The back of a robot's head closes behind a flat face and hangs on the neck's column. Measure from the face's front centre: x across, y up, depth rearward, in mm.

- Face plate: oval, 200 x 157, 6 thick, with a locating lip 2.2 high set 6.2 in from its edge, and a gap 11 wide in the lip at each screw. M2.5 screws at (±91.5, 0) and (0, ±70.5).
- Column: 25 wide, rear face at depth 66.5, with a ledge 5 deep at y -11. M3 screws come through it from the front at x ±7, y -4 and 24.
- Neck: a fixed ball-shaped rim of radius 72.6, centred at y -105, depth 77. The head swings about that point and must never touch it.
- Loads: 100 N down on the crown at depth 30; 50 N rearward on the brow.
- The display inside gives off 2.5 W.
- Depth up to 155 overall. Seen from all sides, indoors; three a year.

A smooth closed dome at three a year is a print, here in PLA. It stands on its open rim, and the supports inside leave through the face.

The wall is 1.8 mm, printed solid. The oval keeps its full size to depth 30 and then closes in a dome at 140. A flange 6 mm wide stiffens the open edge and takes the face's lip, with bosses for the four screws.

The opening for the neck is cut by a ball of radius 73.6 about the swing centre. It therefore clears the rim by 1 mm in every pose.

Load reaches the column through a pad inside, 31 x 42 and 7 mm thick. Its lower edge stands on the ledge, so a hand on the crown does not hang on the screws. Two lips, 25.4 mm apart, hold the column between them. Four splayed 8 mm struts, joined in pairs by 2 mm webs, tie the pad to the back of the dome. Four slots there let warm air out.

The part in FreeCAD (millimetres):

```python
"""Head shell."""

import math
import FreeCAD as App
import Part
from FreeCAD import Vector

SCREEN_UP, SCREEN_OUT = 105, 77  # centre of the face, from the centre of the neck
PLAY, LEAD = 0.2, 0.4  # printed fits, a side; lead-in chamfers
INSERT_L = 4
HEAD_W, HEAD_H, HEAD_DEPTH, HEAD_WALL = 200, 157, 140, 1.8
DOME_FROM, DOME_FULLNESS = 30, 2.5  # full size to this depth, then a superellipse
FACE_T = 6
FLANGE_W = 6
FLANGE_T = 2.4
RIM_SCREWS = [(-183 / 2, 0), (183 / 2, 0), (0, -141 / 2), (0, 141 / 2)]
BOSS_D = 8
RIM_BOSS_H = 6
MOUNT_Z, MOUNT_W, MOUNT_H, MOUNT_T = 115, 31, 42, 7  # the pad that takes the column; its middle is MOUNT_Z above the centre of the neck
MOUNT_SCREWS = [(x * 7, MOUNT_Z + z * 14) for x in (-1, 1) for z in (-1, 1)]
STRUT_D, STRUT_SPLAY, STRUT_WEB = 8, 14, 2
VENTS, VENT_L, VENT_W, VENT_PITCH = 4, 30, 2.4, 6
BALL_R = 70
RIM_GAP = 1
RIM_WALL = 1.6
RIM_OUT = BALL_R + RIM_GAP + RIM_WALL
BRACKET_W = 25
COLUMN_Y = -10.5


def hole(shape, spots, d, mouth, floor, lead):
    """Holes from mouth to floor, with a chamfer at the mouth."""
    for x, y in spots:
        shape = shape.cut(Part.makeCylinder(d / 2, floor - mouth, Vector(x, y, mouth)))
        shape = shape.cut(Part.makeCone(d / 2 + lead, d / 2, lead, Vector(x, y, mouth)))
    return shape


def oval(a, b, z):
    return Part.Wire([Part.Ellipse(Vector(0, 0, z), a, b).toShape()])


def dome(inset, start):
    """The head behind the face, so far under its skin."""
    a, b, long, power = HEAD_W / 2 - inset, HEAD_H / 2 - inset, HEAD_DEPTH - DOME_FROM - inset, DOME_FULLNESS
    rows = [(start, 1), ((start + DOME_FROM) / 2, 1)]
    for degrees in (0, 8, 16, 24, 32, 40, 48, 56, 64, 72, 79, 85):
        c, s = math.cos(math.radians(degrees)), math.sin(math.radians(degrees))
        reach = (c**power + s**power) ** (-1 / power)
        rows.append((DOME_FROM + long * s * reach, c * reach))
    return Part.makeLoft([oval(a * share, b * share, depth) for depth, share in rows], True, False, False, 8)


pad, down = SCREEN_OUT + COLUMN_Y, SCREEN_UP - MOUNT_Z
screws = [(x, SCREEN_UP - z) for x, z in MOUNT_SCREWS]

# from the pad to the back of the dome
lean, long = math.tan(math.radians(STRUT_SPLAY)), HEAD_DEPTH - pad + 6
pieces = []
for x in (-1, 1):
    roots = [Vector(x * (MOUNT_W - STRUT_D - 2) / 2, down + y * (MOUNT_H - STRUT_D - 2) / 2, pad + 2) for y in (-1, 1)]
    ways = [Vector(x * lean, y * lean, 1).normalize() for y in (-1, 1)]
    for root, heading in zip(roots, ways):
        pieces.append(Part.makeCylinder(STRUT_D / 2, long, root, heading))
    web = Part.Face(Part.makePolygon([*roots, roots[1] + ways[1] * long, roots[0] + ways[0] * long, roots[0]]))
    side = Vector(1, 0, -x * lean).normalize()
    web.translate(side * (-STRUT_WEB / 2))
    pieces.append(web.extrude(side * STRUT_WEB))
struts = pieces[0].multiFuse(pieces[1:]).removeSplitter()
struts = struts.common(dome(HEAD_WALL / 2, FACE_T))

part = dome(0, FACE_T).cut(dome(HEAD_WALL, FACE_T + FLANGE_T))
opening = Part.Face(oval(HEAD_W / 2 - FLANGE_W, HEAD_H / 2 - FLANGE_W, 0))
part = part.cut(opening.extrude(Vector(0, 0, FACE_T + FLANGE_T + 1)))

# bosses for the rim screws
bosses = []
for x, y in RIM_SCREWS:
    reach = (HEAD_W if x else HEAD_H) / 2 - HEAD_WALL / 2 - math.hypot(x, y)
    r = BOSS_D / 2
    corners = [Vector(0, -r, 0), Vector(reach, -r, 0), Vector(reach, r, 0), Vector(0, r, 0)]
    nose = Part.Arc(corners[3], Vector(-r, 0, 0), corners[0]).toShape()
    outline = Part.Wire([*Part.makePolygon(corners).Edges, nose])
    boss = Part.Face(outline).extrude(Vector(0, 0, RIM_BOSS_H))
    boss.Placement = App.Placement(Vector(x, y, FACE_T), App.Rotation(Vector(0, 0, 1), math.degrees(math.atan2(y, x))))
    bosses.append(boss)
part = part.multiFuse(bosses).removeSplitter()

# the opening that passes over the neck rim
part = part.cut(Part.makeSphere(RIM_OUT + RIM_GAP, Vector(0, SCREEN_UP, SCREEN_OUT)))
part = hole(part, RIM_SCREWS, 3.5, FACE_T, FACE_T + RIM_BOSS_H + 1, LEAD / 2)

for i in range(VENTS):
    y, z = down + (i - (VENTS - 1) / 2) * VENT_PITCH, HEAD_DEPTH - 10
    r, half = VENT_W / 2, (VENT_L - VENT_W) / 2
    a, b = Vector(-half, y - r, z), Vector(half, y - r, z)
    c, d = Vector(half, y + r, z), Vector(-half, y + r, z)
    slot = Part.Wire([
        Part.LineSegment(a, b).toShape(),
        Part.Arc(b, Vector(half + r, y, z), c).toShape(),
        Part.LineSegment(c, d).toShape(),
        Part.Arc(d, Vector(-half - r, y, z), a).toShape(),
    ])
    part = part.cut(Part.Face(slot).extrude(Vector(0, 0, 12)))

part = part.fuse(struts).removeSplitter()

# the pad, whose two lips take the column between them
mount = Part.makeBox(MOUNT_W, MOUNT_H, MOUNT_T + 2, Vector(-MOUNT_W / 2, down - MOUNT_H / 2, pad - 2))
mount = mount.makeFillet(2, [e for e in mount.Edges if e.BoundBox.ZLength > 1])
part = part.fuse(mount).removeSplitter()
channel = BRACKET_W / 2 + PLAY
part = part.cut(Part.makeBox(2 * channel, 2 * MOUNT_H, 2, Vector(-channel, down - MOUNT_H, pad - 2)))
part = hole(part, screws, 4, pad, pad + INSERT_L + 1.5, LEAD / 2)

result = part
Part.show(result)
```
